- Lets one hand turn the crankshaft of a small grinding fixture, and closes the stack of belt pinions on that shaft.
- Datum: shaft axis, and the rear face of the last belt flange (16 mm diameter), which the wheel must press on.
- Shaft: 8 mm, with a flat 0.5 mm deep, ending 18 mm behind the datum.
- Grip: bolted on with an M5 screw that reaches 5.5 mm into the wheel; its foot is 11 mm across.
- Obstacles: a spindle nut, 4.6 mm in radius, centred 35.4 mm from the axis and reaching behind the datum. A screw head ends 1.1 mm before the datum, 18 to 27 mm from the axis. The machine table is 52.6 mm below.
- Torque: 0.05 N m in use; 20 N at the grip if something jams.
- 600 a year.

The spindle nut sets the size: it leaves a radius of 30.8 mm, and a 57 mm wheel clears it by 2.3 mm. The grip sits at 21 mm radius, where 0.05 N m needs 2.4 N.

The disc is solid and 7 mm thick, enough for the 5.5 mm of M5 thread. Its front steps back 2.5 mm from the hub face and so passes the screw head with 3.6 mm to spare. The hub face is 16 mm across, matching the flange that it presses on.

Behind the disc, a 19 mm hub runs to the end of the shaft. An M4 set screw through it bears on the flat, with 5.5 mm of wall for its thread.

Aluminium keeps the wheel light. The whole profile is open to a lathe tool, so the wheel is turned from bar, drilled and tapped.

The part in CadQuery (millimetres):

```python
"""Handwheel."""

import cadquery as cq

EDGE = 0.5
SLIP = 0.03
JOURNAL_D = 8
FLANGE_D = 16
WHEEL_D, WHEEL_FACE, WHEEL_RIM, BLEND_D, HUB_D, WHEEL_L = 57, 2.5, 7, 36, 19, 18
WHEEL_LOCK, HUB_FILLET = 14, 1
HANDLE_R = 21


def rim(d, height):
    """A test for the circular edge of diameter d at this height."""
    return lambda e: (
        e.geomType() == "CIRCLE" and abs(2 * e.radius() - d) < 0.01 and abs(e.Center().z - height) < 0.01
    )


wheel = (
    cq.Workplane("XZ")
    .moveTo(FLANGE_D / 2, 0)
    .lineTo(0, 0)
    .lineTo(0, WHEEL_L)
    .lineTo(HUB_D / 2, WHEEL_L)
    .lineTo(HUB_D / 2, WHEEL_FACE + WHEEL_RIM)
    .lineTo(WHEEL_D / 2, WHEEL_FACE + WHEEL_RIM)
    .lineTo(WHEEL_D / 2, WHEEL_FACE)
    .lineTo(BLEND_D / 2, WHEEL_FACE)
    .tangentArcPoint((FLANGE_D / 2, 0), relative=False)
    .close()
    .revolve(360, (0, 0, 0), (0, 1, 0))
)
wheel = wheel.edges().filter(rim(WHEEL_D, WHEEL_FACE)).chamfer(EDGE)
wheel = wheel.edges().filter(rim(WHEEL_D, WHEEL_FACE + WHEEL_RIM)).chamfer(EDGE)
wheel = wheel.edges().filter(rim(HUB_D, WHEEL_L)).chamfer(EDGE)
wheel = wheel.edges().filter(rim(HUB_D, WHEEL_FACE + WHEEL_RIM)).fillet(HUB_FILLET)

journal = cq.Workplane("XY").circle((JOURNAL_D + SLIP) / 2).extrude(WHEEL_L)
handle = cq.Workplane("XY").center(HANDLE_R, 0).circle(5 / 2).extrude(WHEEL_L)
lock = cq.Workplane("YZ", origin=(0, 0, WHEEL_LOCK)).circle(4 / 2).extrude(-HUB_D)

result = wheel.cut(journal).cut(handle).cut(lock)
```
